Four spokes turn the screw that locks an antechamber door on a vacuum glove box. One of the two doors is worked through latex gloves. The part wanted joins spokes and screw.

The datum is the shoulder at the screw's outer end; heights run away from the door.
- Beyond the shoulder the screw has a seat 10.97 mm across and 11 long. A 4 mm hole crosses it at 6 mm height, for a spring pin 32 mm long.
- The spokes are 304 bar, 10 mm across and 90° apart, with the pin midway between two of them. They lean 8° away from the door. Their axes are 20 mm high at 17 mm from the screw's axis.
- Bolt heads on the crossbar end 1.7 mm below the shoulder, and the screw can sink 0.3 mm further.
- Torque: 5 N m either way.
- It must come off the screw for service.
- Nothing may catch or cut a glove.
- Wiped with water and 70% ethanol. Quantity: 400 a year.

Torque has to pass from four spokes into a slim screw end, with nothing left to snag a glove. I turn a plain round hub from 304, the same steel as the spokes, so they can be welded in and the whole left bare and passivated.

The hub is 34 mm across. The 32 mm pin then ends 1 mm below the surface on both sides. Driving the pin out frees the hub. At 5 N m it presses on each side with about 5000 / 11 = 455 N, into a wall 11.5 mm thick.

The 11 mm bore is blind and 12.5 deep, 1.5 more than the seat, so the hub reaches the shoulder first. It does not go below the shoulder, which keeps it at least 1.4 mm off the bolt heads.

The spoke sockets are 7 mm deep. They end about 10 mm from the axis, so neighbouring sockets stay some 7 mm apart. The hub is 29 mm long, which leaves about 4 mm over them. Its outer edges have 1 mm chamfers. Left sharp, the pin hole's two mouths could cut a glove. A 90° countersink, 5.4 mm across, breaks each by at least 0.5 mm all round. It is 0.7 mm deep, so the pin's ends still lie 0.3 mm below it.

The part in build123d (millimetres):

```python
"""Hub."""

from build123d import *

ON_BASE = (Align.CENTER, Align.CENTER, Align.MIN)
SEAT_D = 11
SEAT_L = 11
HUB_D = 34
HUB_L = 29
HUB_PIN = 4
PIN_Z = 6
PIN_MOUTH = 5.4  # countersunk, so that the hole's edge can't cut a glove
SPOKE_D = 10
SPOKE_Z = 20
SPOKE_TILT = 8
SPOKE_ROOT = 7
HUB_BORE = SEAT_L + 1.5
SPOKES = [Rot(0, 0, 90 * k) * Pos(HUB_D / 2, 0, SPOKE_Z) * Rot(0, 90 - SPOKE_TILT, 0) for k in range(4)]


def stack(steps, z=0):
    """Adds round steps (diameter, length), one on the other."""
    for d, length in steps:
        with Locations((0, 0, z)):
            Cylinder(d / 2, length, align=ON_BASE)
        z += length


def bore(d, start, end, places=((0, 0),)):
    """Cuts holes along Z."""
    with Locations(*[(x, y, (start + end) / 2) for x, y, *_ in places]):
        Cylinder(d / 2, abs(end - start), mode=Mode.SUBTRACT)


with BuildPart() as hub:
    stack([(HUB_D, HUB_L)])
    chamfer(hub.edges().filter_by(GeomType.CIRCLE), 1)
    bore(SEAT_D, 0, HUB_BORE)
    with Locations(Pos(0, 0, PIN_Z) * Rot(0, 0, 45) * Rot(0, 90, 0)):
        Cylinder(HUB_PIN / 2, HUB_D, mode=Mode.SUBTRACT)
    with Locations(*[Pos(0, 0, PIN_Z) * Rot(0, 0, a) * Rot(0, 90, 0) * Pos(0, 0, (HUB_D - PIN_MOUTH) / 2) for a in (45, 225)]):
        Cone(0, PIN_MOUTH / 2 + 1, PIN_MOUTH / 2 + 1, align=ON_BASE, mode=Mode.SUBTRACT)
    with Locations(*SPOKES):
        bore(SPOKE_D, 1, -SPOKE_ROOT)

result = hub.part
```
